We need the block that holds the fixed bearings of a press screw, 400 a year. Take the upper face as datum.

A belt case with a 60 mm bore through its 10 mm floor sits on that face. The bearings are an angular contact pair, 47 mm outside and 30 mm long together, with their top 6 mm above the datum. They push up with 14 kN at peak. A 34 mm lock nut turns above them. From below, an M56 x 1.5 retainer, 11 mm long, clamps the outer rings.

Under the retainer lies a rubber ring, 54 mm outside, reaching 43 mm below the datum. Once it is squeezed by 2 mm, the 62 mm nut carrier must strike metal.

The barrel's end is 37 mm below the datum: 75 mm square, bore 63, four M8 threads on a 56.5 mm square. A flat gasket, 69.6 x 64.8 x 1.5 mm, seals that joint.

Bearing seat, thread and lower spigot must share one axis, so they are turned in one chucking from 6061; the 75 mm outline and four 9 mm through holes are milled afterwards.

The thrust meets a solid shoulder, bored 40 mm to clear the lock nut. Between its own lead-in and the bearing ring's 0.6 mm edge it offers 327 mm², so 14 kN gives 43 MPa. The shoulder stands inside the upper pilot, whose wall between 47 and 59.95 mm carries the force back to the datum face: 14,000 / 1,088 = 13 MPa.

The bearing seat ends 1 mm short of the pair, so the retainer clamps the rings and not the cap. A relief at the top of the M56 thread lets the tool run out.

The 62.95 mm spigot enters the barrel by 4 mm and ends 41 mm below the datum, exactly where the carrier must stop. The gasket's seat is 1.2 mm deep, which squeezes it by a fifth while metal meets metal.

CAD program (CadQuery, mm):

```python
"""Drive cap."""

import cadquery as cq

EDGE = 0.5  # lead-in on turned corners
FINE = 1.5  # pitch of the fine threads
RELIEF = 2.5  # width of a thread relief
PILOT_PLAY = 0.05
GASKET_SEAT = 1.2
CLEARANCE = {2.5: 2.9, 3: 3.4, 4: 4.5, 5: 5.5, 6: 6.6, 8: 9}
BARREL_W = 75
BARREL_FACE = 60
BEAD_W, BEAD_R, COVE_W, COVE_FROM, COVE_R, FACE_ROUND = 70, 1.5, 71, 63, 5.5, 0.3  # each corner is a bead between two coves
BARREL_BORE = 63
BOLT_SQUARE = 56.5  # ISO 15552 size 63, M8
CAP_GASKET_D = 70
DRIVE_CAP_L, DRIVE_SPIGOT_L, CAP_PILOT_D, CAP_PILOT_L = 37, 4, 60, 11
THRUST = (20, 47, 15)  # bore, outside, width; a preloaded pair, back to back
THRUST_UP, THRUST_SHOULDER_D = 6, 40
RETAINER_D = 56
RETAINER_L = 11
REAR_BUFFER_ROOM = 58
THRUST_L = 2 * THRUST[2]
SPIGOT_D = BARREL_BORE - PILOT_PLAY
RETAINER_END = THRUST_UP - THRUST_L - RETAINER_L
THRUST_END = THRUST_UP - THRUST_L + 1
SPIGOT_END = -DRIVE_CAP_L - DRIVE_SPIGOT_L
# half section of the room in the bore, from the top down, with a lead-in on each corner that stands out
DRIVE_CAP_BORE = [
    (0, CAP_PILOT_L),
    (THRUST_SHOULDER_D / 2 + EDGE, CAP_PILOT_L),
    (THRUST_SHOULDER_D / 2, CAP_PILOT_L - EDGE),
    (THRUST_SHOULDER_D / 2, THRUST_UP + EDGE),
    (THRUST_SHOULDER_D / 2 + EDGE, THRUST_UP),
    (THRUST[1] / 2, THRUST_UP),
    (THRUST[1] / 2, THRUST_END + EDGE),
    (THRUST[1] / 2 + EDGE, THRUST_END),
    (RETAINER_D / 2, THRUST_END),
    (RETAINER_D / 2, RETAINER_END - FINE + 0.3),
    (RETAINER_D / 2 + 0.3, RETAINER_END - FINE),
    (REAR_BUFFER_ROOM / 2, RETAINER_END - FINE),
    (REAR_BUFFER_ROOM / 2, SPIGOT_END + 0.2),
    (REAR_BUFFER_ROOM / 2 + 0.2, SPIGOT_END),
    (0, SPIGOT_END),
]
DRIVE_CAP_RELIEF = (RETAINER_D + 0.4, THRUST_END - RELIEF, RELIEF)


def mirrored(quarter):
    """A whole outline, anticlockwise, from its corners (x, y, radius) in the first quadrant."""
    half = quarter + [(-x, y, r) for x, y, r in reversed(quarter)]
    return half + [(-x, -y, r) for x, y, r in half]


def outline(corners):
    """The face within corners (x, y, radius)."""
    points = [c[:2] for c in corners]
    sketch = cq.Sketch().polygon(points + points[:1])
    for x, y, radius in corners:
        sketch = sketch.vertices(cq.selectors.NearestToPointSelector((x, y, 0))).fillet(radius).reset()
    return sketch


def band(inner, outer, z, height):
    """A plain ring between two diameters."""
    return cq.Workplane("XY", origin=(0, 0, z)).circle(outer / 2).circle(inner / 2).extrude(height)


CAP_CORNER = [(BARREL_W / 2, BARREL_FACE / 2, FACE_ROUND), (COVE_W / 2, COVE_FROM / 2, COVE_R), (BEAD_W / 2, BEAD_W / 2, BEAD_R)]
CAP_OUTLINE = mirrored(CAP_CORNER + [(y, x, r) for x, y, r in CAP_CORNER[1::-1]])

pilot = (
    cq.Workplane("XY")
    .circle((CAP_PILOT_D - PILOT_PLAY) / 2)
    .extrude(CAP_PILOT_L)
    .faces(">Z")
    .chamfer(EDGE)
)
spigot = (
    cq.Workplane("XY", origin=(0, 0, -DRIVE_CAP_L))
    .circle(SPIGOT_D / 2)
    .extrude(-DRIVE_SPIGOT_L)
    .faces("<Z")
    .chamfer(EDGE)
)
bore = cq.Workplane("XZ").polyline(DRIVE_CAP_BORE).close().revolve(360, (0, 0), (0, 1))

cap = (
    cq.Workplane("XY")
    .placeSketch(outline(CAP_OUTLINE))
    .extrude(-DRIVE_CAP_L)
    .union(pilot)
    .union(spigot)
    .cut(bore)
    .cut(band(THRUST[1], *DRIVE_CAP_RELIEF))
    .cut(band(SPIGOT_D, CAP_GASKET_D, -DRIVE_CAP_L, GASKET_SEAT))
)
bolts = (
    cq.Workplane("XY")
    .rarray(BOLT_SQUARE, BOLT_SQUARE, 2, 2)
    .circle(CLEARANCE[8] / 2)
    .extrude(-DRIVE_CAP_L)
)

result = cap.cut(bolts)
```
